- Side wall of a culture chamber, which also carries the trays, without a loose rack. Two per incubator, 6,000 a year.
- Fills an opening 347 mm deep x 309 mm high between the bent legs of roof and floor, and is welded in at top, bottom and rear. The opening starts 38 mm above the chamber floor, at the mouth.
- The chamber is 370 mm wide inside. Trays are 353 wide and 308 deep, with 12 mm upturned sides and a lower edge rounded to R2. Their front edge stands 19 mm behind the mouth.
- Tray levels: 96, 140, 184, 228 and 272 mm above the floor.
- A tray carries 70 N and weighs about 9 N itself, half on each wall. Drawn out 100 mm, it may dip about 1°, at the top level too.
- A foil heater is glued to the outer face and needs flat areas between the levels.
- 37 °C, at least 90 % humidity, wiped with 70 % ethanol.

The wall has to be shelf support, heated surface and wipeable skin at once. One pressing in 0.8 mm stainless 304 does that without joints or crevices, and 6,000 a year carries the press tool.

- **Raised panel, 5 mm inward.** It takes up part of the reach to the tray, so each ledge need rise only 11 mm more. The hollow behind it holds the heater.
- **Five ledges, 238 mm long, 44 mm apart.** The noses of the two walls stand 338 mm apart, so a 353 mm tray overlaps each by 7.5 mm.
- **Seats sloped 20°.** The ledge releases from the tool. The tray's rounded edges rest on the slopes. A tray that slips sideways climbs one of them, and after about 2 mm its rim meets the ledge above, before its side reaches the panel 3.5 mm away.
- **Undersides.** They leave about 3 mm over the rim of the tray below. When that tray is drawn out, its rear meets the ledge above after about 1°.
- **Short sixth ledge, 108 mm.** It does the same for the top level, which has no full ledge above it.
- **Edges.** 0.15 mm is left at the rear for the weld, and the same at the front, so that one pressing fits both walls.

The part in CadQuery (millimetres):

```python
"""Chamber side.

The origin is the middle of the opening, on the wall's outer face: x runs along the chamber's depth,
y up and z into the chamber. The chamber floor lies at y = -192.5, the mouth at one end of x.
FLOOR, MID and LEDGES are heights above the bench.
"""

from math import radians, tan
import cadquery as cq

SKIN = 0.8
CHAMBER_DEPTH = 363
FLOOR = 151
CHAMBER_HEIGHT = 385
MID = FLOOR + CHAMBER_HEIGHT / 2
BACK_DISH, ROOF_LEG = 16, 38
WRAP = CHAMBER_DEPTH - BACK_DISH
PANEL_DEPTH, LEDGE_DEPTH, LEDGE_SLOPE, LEDGE_PITCH = 5, 11, 20, 44
LEDGES = [247 + k * LEDGE_PITCH for k in range(5)]


def block(xs, ys, zs):
    size = [b - a for a, b in (xs, ys, zs)]
    return cq.Workplane("XY").box(*size, centered=False).translate((xs[0], ys[0], zs[0]))


def rounded(width, height, corner):
    return cq.Sketch().rect(width, height).vertices().fillet(corner)


def foot_of(part, z):
    """The edges at which a boss stands on the flat at z."""
    flat = part.faces("|Z").filter(lambda f: abs(f.Center().z - z) < 0.01)
    return flat.val().innerWires()[0].Edges()


def emboss(part, z, size, depth, draft, crest, root, skin):
    """A drawn boss that rises from z, as the punch has it, or one skin further out."""
    grow = skin * tan(radians(45 - draft / 2))
    boss = (
        cq.Workplane("XY", origin=(0, 0, z + skin))
        .placeSketch(rounded(size[0] + 2 * grow, size[1] + 2 * grow, size[2] + grow))
        .extrude(depth, taper=draft)
    )
    part = part.union(boss).faces(">Z").edges().fillet(crest + skin)
    return part.newObject(foot_of(part, z + skin)).fillet(root - skin)


def pressed(form):
    """The sheet between a punch and its die."""
    return form(SKIN).cut(form(0))


SIDE_HEIGHT, ROOT_GAP = CHAMBER_HEIGHT - 2 * ROOF_LEG, 0.15  # the gap is for the weld
LEDGE_RUN, LEDGE_NOSE, LEDGE_HEIGHT, LEDGE_LAND = 18, 22, 32, 3  # nose and height leave play over the rim of the tray below; the land is the flat round a ledge
LEDGE_SEAT = LEDGE_DEPTH * tan(radians(LEDGE_SLOPE)) / 2
LEDGE_PLACES = {238: [(0, z - MID, PANEL_DEPTH) for z in LEDGES],  # by length
                108: [(0, LEDGES[-1] + LEDGE_PITCH - MID, PANEL_DEPTH)]}  # limits how far the top tray can tip


def ledge_land(length, low, high):
    return block((-length / 2 - LEDGE_LAND, length / 2 + LEDGE_LAND),
                 (-LEDGE_HEIGHT - LEDGE_LAND, LEDGE_SEAT + LEDGE_LAND), (low, high))


def ledge_form(length, skin):
    """A steep seat at y = 0, with easy slopes below it and at its ends."""
    steep, easy = (skin - SKIN) * tan(radians(45 - LEDGE_SLOPE / 2)), 0.28 * skin
    sections = []
    for z, long, high, low, corner in ((0, length, LEDGE_SEAT, -LEDGE_HEIGHT, 13),
                                       (LEDGE_DEPTH, length - 2 * LEDGE_RUN, -LEDGE_SEAT, -LEDGE_NOSE, 3.5)):
        outline = rounded(long + 2 * easy, high + steep - low + easy, corner + easy)
        sections.append(outline.moved(cq.Location((0, (high + steep + low - easy) / 2, z + skin))))
    boss = ledge_land(length, -1, skin).union(cq.Workplane("XY").placeSketch(*sections).loft(ruled=True))
    boss = boss.faces(">Z").edges().fillet(2 + skin)
    return boss.newObject(foot_of(boss, skin)).fillet(3 - skin)


def side_form(skin):
    form = block((ROOT_GAP - WRAP / 2, WRAP / 2 - ROOT_GAP), (-SIDE_HEIGHT / 2, SIDE_HEIGHT / 2), (-5, skin))
    return emboss(form, 0, (280, 291, 25), PANEL_DEPTH, 50, 3, 4, skin)


side = pressed(side_form)
for length, places in LEDGE_PLACES.items():
    ledge = pressed(lambda skin: ledge_form(length, skin))
    land = ledge_land(length, 0, SKIN)
    for place in places:
        side = side.cut(land.translate(place)).union(ledge.translate(place))

result = side
```
